A low-cost robot cleaner needs a raised feature on its top, so that it is recognised in a small picture. The feature holds nothing.

1. It stands in a recess in the top panel, a square with bowed sides and large corners, 62 mm across at the top and 1.5 mm deep. An even moat should remain round it.
2. The recess floor is 1.8 mm thick, with two 2.5 mm holes 13 mm to each side of the centre. Thread-forming screws of 2.2 x 6.5 mm come up through them, with their heads under the floor.
3. It may rise up to 10 mm above the recess floor.
4. No fastener or mark of manufacture may show from above.
5. It gets knocked by furniture and wiped with a damp cloth.

Nothing goes inside, so this is a shallow cap, moulded in ABS with 1.8 mm walls and roof. It is 51 mm across at the foot and follows the recess's bowed square, which leaves a moat of 5.5 mm at panel level. It rises 7.5 mm, so 6 mm stands above the panel. The sides lean in by 1.5 degrees for release, and the top edge is rounded by 0.7 mm.

Two bosses inside reach down to the recess floor at the screw positions. A screw of 6.5 mm passes 1.8 mm of floor and bites 4.7 mm. The 1.7 mm pilots are 6.1 mm deep, which leaves room beyond the tip and 1.4 mm of roof over the hole. The mould parts at the foot. The moat is open to view, so the gate laps under the wall's foot face and is trimmed flush there, and the recess floor covers its mark.

CAD program (FreeCAD, mm):

```python
"""Turret."""

from math import acos, degrees, radians, tan
import FreeCAD as App
import Part
from FreeCAD import Vector

WALL = 1.8                  # housing walls
TURRET_Y = 53.5
TURRET_TOP = 64
TURRET_FOOT = 56.5
TURRET = (51, 51, 52, 17, 52)               # width, length, and radii of front, corner and side
SMALL_PILOT = 1.7
SMALL_BOSS = 4.4
TURRET_SCREWS = [(x, TURRET_Y) for x in (-13, 13)]


def oval(sizes, grow=0, z=0):
    """Eight tangent arcs: front and back, four corners, two sides."""
    w, h, front, corner, side = sizes
    a, b = Vector(0, h / 2 - front, 0), Vector(w / 2 - side, 0, 0)
    span, ra, rb = (b - a).Length, front - corner, side - corner
    angle = (1 if rb < 0 else -1) * degrees(acos((ra ** 2 + span ** 2 - rb ** 2) / (2 * ra * span)))
    c = a + App.Rotation(Vector(0, 0, 1), angle).multVec((b - a).normalize()) * ra
    u, v = (c - a) * (1 / ra), (c - b) * (1 / rb)
    p, m, q = [c + Vector(way).normalize() * (corner + grow) for way in (u, u + v, v)]
    ring = [(q.x, -q.y), (w / 2 + grow, 0), (q.x, q.y), (m.x, m.y), (p.x, p.y), (0, h / 2 + grow), (-p.x, p.y), (-m.x, m.y)]
    ring = [Vector(i * px, i * py, z) for i in (1, -1) for px, py in ring]
    return Part.Wire([Part.Arc(ring[k], ring[k + 1], ring[(k + 2) % 16]).toShape() for k in range(0, 16, 2)])


def drafted(sizes, grow, height, draft):
    """The oval extruded up from z = 0, narrowing by the draft."""
    top = oval(sizes, grow - height * tan(radians(draft)), height)
    return Part.makeLoft([oval(sizes, grow), top], True, True)


def pilot(d, depth, x, y):
    """A blind hole with a lead-in."""
    lead = Part.makeCone(d / 2 + 0.3, d / 2, 0.3, Vector(x, y, 0))
    return lead.fuse(Part.makeCylinder(d / 2, depth - 0.3, Vector(x, y, 0.3)))


def boss(d, height, x, y):
    """A round boss, d across at its tip."""
    return Part.makeCone(d / 2, d / 2 + height * tan(radians(0.6)), height, Vector(x, y, 0))


high = TURRET_TOP - TURRET_FOOT
screws = [(x, 0) for x, _ in TURRET_SCREWS]

p = drafted(TURRET, 0, high, 1.5)
p = p.makeFillet(0.7, [e for e in p.Edges if e.BoundBox.ZMin > high - 0.01])
p = p.cut(drafted(TURRET, -WALL, high - WALL, 1.5))
p = p.fuse([boss(SMALL_BOSS, high - 1, x, y) for x, y in screws]).removeSplitter()
p = p.cut([pilot(SMALL_PILOT, high - 1.4, x, y) for x, y in screws])

result = p
Part.show(result)
```
